Needed: the upright that carries one end of the top axle in a small toy conveyor. One stands on each side of the belt, and a single part should serve both sides.

- The axle is 2 mm steel and turns in the part, 92.5 mm above the floor of the foot's socket. That socket is 6.92 mm square where it grips and 7.7 mm deep.
- On one side the axle ends in a head 2.6 mm across and 0.8 mm high, which should lie below the outer face.
- On the other side a collar 4.4 mm across and 5.4 mm long is pushed onto the axle's end from outside and turns with it. Head and collar keep the two uprights from spreading.
- The upright's middle plane is 16.25 mm from the belt's middle; the belt's edge is at 11 mm.
- Other kit pieces fix on a 5 mm grid.
- The load is about 1 N. 100,000 a year.

One moulding can serve both sides if each end suits one side. I put an axle hole 2.5 mm from either end of a 95 mm post, so the axle keeps its height whichever end is up. One hole has a round seat 2.9 mm across and 2.5 mm deep for the axle's head. The other has a pocket 4.7 mm wide and 5 mm deep for the collar, which leaves a 2 mm wall for it to bear on.

At 7 mm square the post is 0.08 mm larger than its socket and grips there. It also stays 1.75 mm clear of the belt. The axle holes are 2.2 mm, which leaves running play despite moulding scatter.

The post is ABS, parted along its middle and drafted to both faces. Holes at 5 mm pitch run through it for the kit grid, with blind ones between them on the outer face.

The part in build123d (millimetres):

```python
"""Post. About the hole for the axle's head, the length along +x, the outer face toward +z."""

import math
from build123d import *

FINE_DRAFT = 0.6
RUN_D = 2.2
LEAD_IN = 0.3
GRID = 5
RIB_HOLE_D, BLIND_DEPTH = 1.7, 3
POST_W, POST_L, POST_R = 7, 95, 0.6
COLLAR_SEAT_W = 4.7
COLLAR_SEAT_DEPTH = 5
POST_SPAN = POST_L - GRID  # between its two axle holes
HEAD_SEAT_D, HEAD_SEAT_DEPTH, NEXT_HOLE_D = 2.9, 2.5, 1.2  # the seat for the axle's head, and the blind hole next to it, which is narrower than the other blind ones


def tan(angle):
    return math.tan(math.radians(angle))


SIDES = (-1, 1)
STANDING = (Align.CENTER, Align.CENTER, Align.MIN)


def faces_at(part, z):
    """The level faces of a piece at that height."""
    return part.faces().filter_by(Plane.XY).filter_by_position(Axis.Z, z - 0.001, z + 0.001)


def rims_at(part, z, d):
    """The round edges of that diameter at that height."""
    level = part.edges().filter_by(GeomType.CIRCLE).filter_by_position(Axis.Z, z - 0.001, z + 0.001)
    return level.filter_by(lambda edge: abs(2 * edge.radius - d) < 0.005)


def cored_holes(spots, z, d, depth):
    """Drafted holes that open at height z and narrow over depth (negative: downward)."""
    with BuildPart() as holes:
        with Locations(*spots), Locations(Pos(0, 0, z) * Rot(0 if depth > 0 else 180, 0, 0)):
            Cone(d / 2, d / 2 - abs(depth) * tan(FINE_DRAFT), abs(depth), align=STANDING)
    return holes.solids()


def collar_seat():
    """The pocket in a post's outer face, open to its end."""
    with BuildPart() as seat:
        with BuildSketch(Plane.XY.offset(POST_W / 2)):
            with Locations((POST_SPAN + GRID / 2, 0)):
                SlotCenterToCenter(GRID, COLLAR_SEAT_W)
        extrude(amount=-COLLAR_SEAT_DEPTH, taper=FINE_DRAFT)
    return seat.part


count = POST_SPAN // GRID
with BuildPart() as post:
    with BuildSketch():
        with Locations((POST_SPAN / 2, 0)):
            RectangleRounded(POST_L, POST_W, POST_R + 0.2)
    extrude(amount=POST_W / 2, both=True, taper=FINE_DRAFT)
    fillet(faces_at(post, POST_W / 2).edges() + faces_at(post, -POST_W / 2).edges(), POST_R)
    for side in SIDES:
        add(cored_holes([(k * GRID, 0) for k in range(1, count)], side * POST_W / 2, RIB_HOLE_D, -side * POST_W / 2), mode=Mode.SUBTRACT)
    add(cored_holes([((k + 0.5) * GRID, 0) for k in range(1, count - 1)], POST_W / 2, RIB_HOLE_D, -BLIND_DEPTH), mode=Mode.SUBTRACT)
    add(cored_holes([(GRID / 2, 0)], POST_W / 2, NEXT_HOLE_D, -BLIND_DEPTH), mode=Mode.SUBTRACT)
    with Locations((0, 0, POST_W / 2)):
        CounterBoreHole(RUN_D / 2, HEAD_SEAT_D / 2, HEAD_SEAT_DEPTH)
    with Locations((POST_SPAN, 0)):
        Hole(RUN_D / 2)
    add(collar_seat(), mode=Mode.SUBTRACT)
    chamfer(rims_at(post, -POST_W / 2, RUN_D), LEAD_IN)

result = post.part
```
